Two parallel cranks, one on a servo and one on a hydrostatic pump, must move together to set a harvester's speed. You are designing the link between them.

The crank shafts are 140 mm apart and both cranks are 60 mm long, so the link's joints are also 140 mm apart. At each joint it turns on a shoulder screw with a 10 mm shoulder. The shoulder leaves 6.4 mm between the crank's face and the screw's head. Sintered bushes, 10 × 14 × 6 mm, are to be pressed in.

The cranks swing 30° each way with up to 35 N m, which makes 35 / (0.060 × cos 30°) = 670 N along the link, pushing or pulling. It runs in dust and splashes. Yearly need: 30.

A straight flat bar with two eyes is enough here, laser-cut from 6 mm S235 and zinc plated. The thickness equals the bush's length and leaves 0.4 mm of side play under the screw's head.

The eyes are 140 mm apart, as the shafts are, so the cranks stay parallel over the whole swing. They are 14 H7, cut a little small and reamed after plating. A stock sintered bush is made to s7, 0.028 to 0.046 mm over 14 mm, so it goes in with 0.010 to 0.046 mm of press, and that holds it by the press fit alone. In eyes 0.02 mm under 14 mm it would be squeezed by 0.048 to 0.066 mm, and its bore could close onto the screw's shoulder.

The link is 28 mm wide with round ends, so 7 mm of steel stands round each bush. The weakest section, across an eye, is 14 × 6 = 84 mm², and 670 N makes 8 MPa in it. Bush pressure is 670 / (10 × 6) = 11 MPa, modest for slow swings without greasing.

CAD program (FreeCAD, mm):

```python
"""Speed link."""

import FreeCAD as App
import Part
from FreeCAD import Vector

BRACKET = 6
SERVO_X = -230
TRUNNION = (-90, 720)
LINK_BUSH = (10.05, 14, BRACKET)


def make_speed_link():
    span = TRUNNION[0] - SERVO_X
    r = 28 / 2
    outline = Part.Wire([
        Part.LineSegment(Vector(0, -r, 0), Vector(span, -r, 0)).toShape(),
        Part.Arc(Vector(span, -r, 0), Vector(span + r, 0, 0), Vector(span, r, 0)).toShape(),
        Part.LineSegment(Vector(span, r, 0), Vector(0, r, 0)).toShape(),
        Part.Arc(Vector(0, r, 0), Vector(-r, 0, 0), Vector(0, -r, 0)).toShape(),
    ])
    link = Part.Face(outline).extrude(Vector(0, 0, BRACKET))
    for x in (0, span):
        link = link.cut(Part.makeCylinder(LINK_BUSH[1] / 2, BRACKET + 2, Vector(x, 0, -1)))  # 14 H7, reamed after plating: the bush itself is oversize
    return link


result = make_speed_link()
Part.show(result)
```
